- Chassis of a palm-sized folding quadcopter, 200,000 a year.
- Datum: aircraft centre, nose −y, z from the ground; mm.
- Arms: upright pivots at (±19, ±25.2), bore 3.7. Each stands on a 3.5 x 1 O-ring squeezed to 0.8, sleeve end at z 14.3. It swings 120° inward from 32° off the x axis. A sprung tooth 3.2 to 4.2 out, tip 0.7 wide at z 12.9, clicks at both ends.
- Upper frame: meets the rim at z 16.5, outline 75 x 30; its pivot sockets end at z 19.1. Screws 1.7 x 6 enter from above, heads seated at z 20.
- Battery: 20.5 x 40 x 8, 11 g, changed from below through a latched door; plug and socket behind it.
- Board: 22 x 51, underside z 13.9, on 0.2 film; holes 1.7 at (±8.4, ±23). The battery socket's two 1 mm leads run rearward under it from y 21.4. Two tail lamps on top shine out through the rear rim.
- Nose block: 9.8 wide, bottom z 12.3, flanged.
- Motor leads enter beside each pivot.
- Falls 1 m at 43 g.

Arms, battery and board all need places held to each other, so one ABS moulding carries them. It is parted at the rim, with 1.0 mm walls and a 1.1 mm belly.

Each pivot is a moulded 3.5 mm post with a 1.3 mm pilot; the 1.7 mm screw leaves 0.9 mm of plastic round it. A 0.4 mm fillet at the root spreads knocks. The lug floor lies at z 13.5, which is 14.3 less the squeezed ring. It has two tapered 0.6 mm deep grooves, whose flanks seat the tooth spread and folded. The ends of the lug's mouth stop the arm.

Ribs and end walls form a 21 x 41 mm bay, and reach z 13.7 to carry film and board. The front wall is unbroken, so in a crash the cell meets a broad face. Two screw bosses and two pins hold the board.

The belly opens under the bay, widened at the mouth to guide the cell. Notches in the rim admit the leads and the nose block.

CAD program (CadQuery, mm):

```python
"""Lower shell."""

import math
import cadquery as cq

PIVOT_X, PIVOT_Y = 19, 25.2
ARM_ANGLE = 32
FOLD = 120
WALL = 1.0
PANEL = 1.1
DRAFT = 0.6
PLAY = 0.1
END_PLAY = 0.15  # under each arm, and round its eye
FLOOR_FILLET, ROOT_FILLET = 0.6, 0.4  # in the shell: where the floor meets the wall, and at the roots of the pivot posts and the lugs' floors
BEVEL_SHIFT = 0.5  # the inside of a bevel lies so much further in along z, which keeps the wall even
BELLY = 3.9
KNUCKLE = 11.5
SEAM = 16.5
FLOOR = BELLY + PANEL
BODY_PLAN = [(0, -38, 70), (12.8, -36.4, 4), (15, -13.7, 8), (12.9, -8.5, 10), (12.5, 4.8, 3), (14.7, 9.3, 3), (14.2, 29.8, 2), (10, 36.5, 2), (0, 37.5, 60)]
BELLY_PLAN = [(0, -32.5, 50), (10.8, -31.3, 4), (12.9, -13.7, 8), (12.3, -8.5, 10), (12.1, 4.8, 5), (12.8, 9.3, 5), (12.8, 29.5, 2), (9.3, 35.9, 2), (0, 36.8, 50)]
LUG_PLAN = [(-7, -10, 0.3), (3.7, -3.5, 1.3), (4.8, 0.2, 1.3), (3, 3.7, 1.3), (0.8, 5, 1.3), (-7, 3.8, 0.3)]
LUG_BOTTOM = 12
LUG_FLOOR = 13.5
LUG_BEVEL = 0.7
POST_D, POST_TOP = 3.5, 19.1
PIVOT_SCREW = (1.7, 6, 3.2, 1.4)
PIVOT_PILOT = 1.3
PIVOT_SEAT = 20
SMALL_PILOT = 1.1
BOSS_D = 3
LEAD_WAY, LEAD_WAY_WIDTH, TAIL_WINDOW = (13.8, 26.5), 2.4, (4.4, 1.5)
NOSE_WIDTH = 9.8
NOSE_BACK = -33.9
NOSE_BOTTOM = 12.3
FLANGE_Y = -35.85
FLANGE_WIDTH = 12.4
BAY, BAY_MOUTH, BAY_LEAD_IN = (21, 41), (21.6, 42.4), 1.5
RIB_YS, RIB = (-15, -2, 13), 1.3
LATCH_WIDTH = 6
LATCH_FRONT = -26.4
DOOR_OVERTRAVEL = 0.5
DOOR_GATE_Y, GATE_POCKET = 17, (0.5, 3.6)  # depth and width of a pocket in the bay's edge, which clears the vestige of the door's gate
NECK_WIDTH, PLUG_ROOM, PLUG_ROOM_REAR, PLUG_ROOM_CORNER, DOOR_STOP_Y = 13.2, (17.6, 6.5), 31.7, 0.5, 27.5
CLAMP_BOTTOM, CLAMP_GRIP = 11.4, 0.1
BOARD = (22, 51, 0.8)
BOARD_Z = 13.9
BOARD_HOLE = 1.7
BOARD_TOP = BOARD_Z + BOARD[2]
MOUNT_X, MOUNT_Y = 8.4, 23
BOARD_SCREWS, BOARD_PINS = [(MOUNT_X, MOUNT_Y), (-MOUNT_X, -MOUNT_Y)], [(-MOUNT_X, MOUNT_Y), (MOUNT_X, -MOUNT_Y)]
SHEET = (22, 42.6, 0.2)
POWER_LEAD_D = 1
PAIR_Y = 30.5
LAMP_X = 3.2
ARM_WIDTH = 5.4
ARM_BOTTOM = LUG_FLOOR + END_PLAY
EYE_D = 7.6
STOP_ANGLE = 50
FINGER_END = 3.2
DETENT = 0.4
DETENT_PRELOAD = 0.2
DETENT_FLANK = 50
TOOTH_LAND = 0.7


def level(z):
    return cq.Workplane("XY", origin=(0, 0, z))


def whole(half):
    """A right half and its mirror image, anticlockwise."""
    return half + [(-x, y, r) for x, y, r in half[-2:0:-1]]


def rectangle(width, length, radius):
    """The rounded corners of a rectangle, anticlockwise."""
    return [(sx * width / 2, sy * length / 2, radius) for sx, sy in ((-1, -1), (1, -1), (1, 1), (-1, 1))]


def outline(corners, inset, height):
    """A closed wire through rounded corners, moved in by inset, at a height."""
    arcs = []
    for before, (x, y, radius), after in zip(corners[-1:] + corners, corners, corners[1:] + corners):
        u = cq.Vector(x - before[0], y - before[1], 0).normalized()
        v = cq.Vector(after[0] - x, after[1] - y, 0).normalized()
        half_turn = math.atan2(u.cross(v).z, u.dot(v)) / 2
        inward, convex = cq.Vector(0, 0, 1).cross(u + v).normalized(), math.copysign(1, half_turn)
        corner = cq.Vector(x, y, height) + inward * (inset / math.cos(half_turn))
        radius = max(radius - convex * inset, 0.3)
        reach, rise = radius * math.tan(abs(half_turn)), radius / math.cos(half_turn) - radius
        arcs.append((corner - u * reach, corner + inward * (convex * rise), corner + v * reach))
    edges = []
    for (a, b, c), following in zip(arcs, arcs[1:] + arcs):
        bent = ((a + c) * 0.5 - b).Length > 1e-4
        edges.append(cq.Edge.makeThreePointArc(a, b, c) if bent else cq.Edge.makeLine(a, c))
        edges.append(cq.Edge.makeLine(c, following[0]))
    return cq.Wire.assembleEdges(edges)


def skin(*rows):
    """A solid ruled through rows of (corners, inset, height)."""
    return cq.Solid.makeLoft([outline(*row) for row in rows], True)


def shell_body(wall=0):
    plan, belly, lift = whole(BODY_PLAN), whole(BELLY_PLAN), wall * BEVEL_SHIFT
    bilge = [(belly, wall + 0.2, BELLY + PANEL * wall / WALL)] if wall else [(belly, 0.7, BELLY), (belly, 0, BELLY + 0.7)]
    return skin(*bilge, (plan, wall + 0.25, KNUCKLE + lift), (plan, wall, SEAM))


def at_pivots(shape):
    """A shape drawn about the rear right pivot, placed at all four."""
    right = shape.moved(cq.Location(cq.Vector(PIVOT_X, PIVOT_Y, 0)))
    rear = [right, right.mirror("YZ")]
    return cq.Compound.makeCompound(rear + [s.mirror("XZ") for s in rear])


def cones(places, z, bottom, top, height):
    """Upright cones that stand at a level, with their bottom and top radii."""
    return cq.Compound.makeCompound(
        [cq.Solid.makeCone(bottom, top, height, cq.Vector(x, y, z)) for x, y in places]
    )


def lug(face):
    """Half a lug, from the seam to its bevelled outer face."""
    return skin((LUG_PLAN, 0, SEAM), (LUG_PLAN, 0.06, face + math.copysign(LUG_BEVEL, SEAM - face)), (LUG_PLAN, LUG_BEVEL, face))


def turned(x, y, angle):
    """A point turned about the origin."""
    a = math.radians(angle)
    return (x * math.cos(a) - y * math.sin(a), x * math.sin(a) + y * math.cos(a))


def lug_rooms(face):
    """In each lug, the pocket for the arm's eye and the mouth in which the arm swings. The mouth's ends are the stops: one for the arm's shoulder, one for its flank."""
    height = SEAM - face
    spread = [turned(x, 0, ARM_ANGLE + STOP_ANGLE) for x in (0, 10)]
    folded = [turned(x, -ARM_WIDTH / 2, ARM_ANGLE - FOLD) for x in (10, 0)]
    room = (
        level(face)
        .polyline([c[:2] for c in LUG_PLAN])
        .close()
        .offset2D(-WALL - 0.05, "intersection")
        .extrude(height)
        .union(level(face).circle(EYE_D / 2 + END_PLAY).extrude(height))
        .union(level(face).polyline([*spread, (12, 6), (12, -6), *folded][::-1]).close().extrude(height))
    )
    body = cq.Solid.extrudeLinear(outline(whole(BODY_PLAN), -0.05, face), [], cq.Vector(0, 0, height))
    return cq.Workplane(obj=at_pivots(room.val())).cut(body)


def bay_opening(depth):
    """The opening in the belly: room for the cell, a neck for its leads, and behind that room for the plug and socket."""
    cell = level(BELLY).rect(*BAY_MOUTH).extrude(depth).edges("|Z").fillet(1)
    neck = level(BELLY).moveTo(0, PAIR_Y / 2).rect(NECK_WIDTH, PAIR_Y).extrude(depth)
    plug = (
        level(BELLY)
        .moveTo(0, PLUG_ROOM_REAR - PLUG_ROOM[1] / 2)
        .rect(*PLUG_ROOM)
        .extrude(depth)
        .edges("|Z")
        .fillet(PLUG_ROOM_CORNER)
    )
    return cell.union(neck).union(plug)


def bay_mouth():
    """What opens upward from the floor: a funnel into the bay, room for the door to pass flush, and the arch under the lead clamp."""
    funnel = skin(
        (rectangle(*BAY_MOUTH, 1), 0, FLOOR),
        (rectangle(*[side - 0.06 for side in BAY_MOUTH], 1), 0, FLOOR + DOOR_OVERTRAVEL),
        (rectangle(*[side - 0.02 for side in BAY], 0.7), 0, FLOOR + DOOR_OVERTRAVEL + BAY_LEAD_IN),
    )
    latch = level(FLOOR).moveTo(0, LATCH_FRONT + 2 + 2.5).rect(LATCH_WIDTH + 0.6, 5).extrude(DOOR_OVERTRAVEL, taper=3)
    arch = level(FLOOR).moveTo(0, MOUNT_Y).rect(NECK_WIDTH, 2.6).extrude(CLAMP_BOTTOM - FLOOR, taper=3)
    return cq.Workplane(obj=funnel).union(latch).union(arch)


def nose_notch(end):
    """Room for the nose block, from the seam up or down to end."""
    return level(SEAM).moveTo(0, NOSE_BACK + 0.15 - 3).rect(NOSE_WIDTH + 0.3, 6).extrude(end - SEAM, taper=DRAFT)


def rim_notches():
    """In the shell's rim: two windows for the tail lamps, and a way in for each motor's leads."""
    windows = (
        level(SEAM)
        .pushPoints([(side * (LAMP_X + 1), BODY_PLAN[-1][1] - 1) for side in (1, -1)])
        .rect(TAIL_WINDOW[0], 4)
        .extrude(-TAIL_WINDOW[1])
    )
    ways = (
        level(SEAM)
        .rarray(2 * LEAD_WAY[0], 2 * LEAD_WAY[1], 2, 2)
        .rect(3, LEAD_WAY_WIDTH)
        .extrude(LUG_FLOOR - SEAM)
    )
    return windows.union(ways)


def tooth(offset, sunk, depth, length):
    """Across the arm, from an offset along it: the detent tooth with its tip sunk so far under the lug's floor, drawn from the arm's underside down to depth."""
    run = 1 / math.tan(math.radians(DETENT_FLANK))
    side = [(TOOTH_LAND / 2 + (z - LUG_FLOOR + sunk) * run, z) for z in (LUG_FLOOR - depth, ARM_BOTTOM)]
    return (
        cq.Workplane("YZ", origin=(offset, 0, 0))
        .polyline(side + [(-y, z) for y, z in side[::-1]])
        .close()
        .extrude(length)
    )


def pivot_post():
    """The post on which an arm turns. The fillet at its root lies under the O-ring."""
    return (
        level(LUG_FLOOR)
        .circle(POST_D / 2 + 2 * ROOT_FILLET)
        .extrude(-WALL / 2)
        .union(cones([(0, 0)], LUG_FLOOR, POST_D / 2 + 0.03, POST_D / 2 - 0.04, POST_TOP - LUG_FLOOR))
        .edges("%CIRCLE")
        .edges(cq.selectors.RadiusNthSelector(1))
        .fillet(ROOT_FILLET)
        .faces(">Z")
        .edges()
        .chamfer(0.25)
    )


def detent_grooves():
    """Two grooves in each lower lug's floor, for the spread and the folded arm. The tooth seats on their flanks."""
    groove = tooth(FINGER_END - 0.25, DETENT, DETENT + DETENT_PRELOAD, 3.5)
    return [at_pivots(groove.rotate((0, 0, 0), (0, 0, 1), angle).val()) for angle in (ARM_ANGLE, ARM_ANGLE - FOLD)]


# Side ribs and end walls guide the cell, and carry the insulating sheet and the board. The front wall is whole, to spread a crash over the pouch
ribs = (
    level(FLOOR)
    .pushPoints([(side * (BAY[0] / 2 + 3), y) for side in (1, -1) for y in RIB_YS])
    .rect(6, RIB)
    .pushPoints([(0, -(BAY[1] + RIB) / 2)])
    .rect(30, RIB)
    .pushPoints([(side * (NECK_WIDTH / 2 + 0.1 + 4), (BAY[1] + RIB) / 2) for side in (1, -1)])
    .rect(8, RIB)
    .extrude(BOARD_Z - SHEET[2] - FLOOR, taper=DRAFT)
)
# A bridge between the rear bosses clamps the socket's leads against the board
ribs = ribs.union(
    level(FLOOR)
    .moveTo(0, MOUNT_Y)
    .rect(2 * MOUNT_X, RIB)
    .extrude(BOARD_Z - POWER_LEAD_D + CLAMP_GRIP - FLOOR, taper=DRAFT)
)
# Two low ribs stop the door's rear end
ribs = ribs.union(
    level(FLOOR)
    .pushPoints([(side * (NECK_WIDTH / 2 + 3), DOOR_STOP_Y) for side in (1, -1)])
    .rect(6, RIB)
    .extrude(WALL)
)
# Two more back the nose block's flanges
ribs = ribs.union(
    level(FLOOR)
    .pushPoints([(side * (FLANGE_WIDTH / 2 - 0.4), FLANGE_Y + WALL + 1.3) for side in (1, -1)])
    .rect(RIB, 2.6)
    .extrude(SEAM - 1.5 - FLOOR, taper=DRAFT)
)
ribs = ribs.intersect(cq.Workplane(obj=shell_body(WALL / 2)))

hollow = cq.Workplane(obj=shell_body(WALL)).faces("<Z").edges().fillet(FLOOR_FILLET)

shell = (
    cq.Workplane(obj=shell_body())
    .union(at_pivots(lug(LUG_BOTTOM)))
    .cut(hollow)
    .cut(lug_rooms(LUG_FLOOR))
)
# Each lug's floor runs into the body's wall with a fillet
shell = (
    shell.edges()
    .filter(
        lambda e: e.geomType() == "LINE"
        and abs(e.Center().z - LUG_FLOOR) < 0.01
        and abs(e.Center().x) < PIVOT_X - EYE_D / 2
        and e.Length() > EYE_D
    )
    .fillet(ROOT_FILLET)
)
shell = shell.cut(nose_notch(NOSE_BOTTOM)).cut(rim_notches())
for grooves in detent_grooves():
    shell = shell.cut(grooves)
shell = shell.union(at_pivots(pivot_post().val()))
pilot_floor = PIVOT_SEAT - PIVOT_SCREW[1] - 0.55
pivots = [(sx * PIVOT_X, sy * PIVOT_Y) for sx in (1, -1) for sy in (1, -1)]
shell = shell.cut(cones(pivots, pilot_floor, PIVOT_PILOT / 2 - 0.035, PIVOT_PILOT / 2 + 0.03, POST_TOP - pilot_floor))
shell = shell.cut(cones(pivots, POST_TOP - 0.3, PIVOT_PILOT / 2, PIVOT_PILOT / 2 + 0.2, 0.3))

# Battery opening, with a notch for the door's latch and one for a finger nail
depth = PANEL + FLOOR_FILLET
opening = (
    bay_opening(depth)
    .union(level(BELLY).moveTo(0, LATCH_FRONT + 3).rect(LATCH_WIDTH + 0.6, 6).extrude(depth))
    .union(level(BELLY).moveTo(0, LATCH_FRONT).rect(LATCH_WIDTH - 2.6, 3.6).extrude(depth).edges("|Z").fillet(1))
    .union(level(BELLY).moveTo(BAY_MOUTH[0] / 2, DOOR_GATE_Y).slot2D(GATE_POCKET[1], 2 * GATE_POCKET[0], 90).extrude(depth))
)
shell = shell.cut(opening).union(ribs)

# The board stands on two screw bosses and two posts with pins
shell = (
    shell.union(cones(BOARD_SCREWS, FLOOR, BOSS_D / 2 + 0.1, BOSS_D / 2, BOARD_Z - FLOOR))
    .copyWorkplane(level(BOARD_Z))
    .pushPoints(BOARD_SCREWS)
    .cskHole(SMALL_PILOT, SMALL_PILOT + 0.3, 82, depth=6)
)
shell = (
    shell.union(cones(BOARD_PINS, FLOOR, BOSS_D / 2, BOSS_D / 2 - 0.1, BOARD_Z - FLOOR))
    .union(level(BOARD_Z).pushPoints(BOARD_PINS).circle(BOARD_HOLE / 2 - PLAY).extrude(BOARD[2]))
    .union(cones(BOARD_PINS, BOARD_TOP, BOARD_HOLE / 2 - PLAY, 0.5, 0.5))
    .cut(bay_mouth())
)

result = shell
```
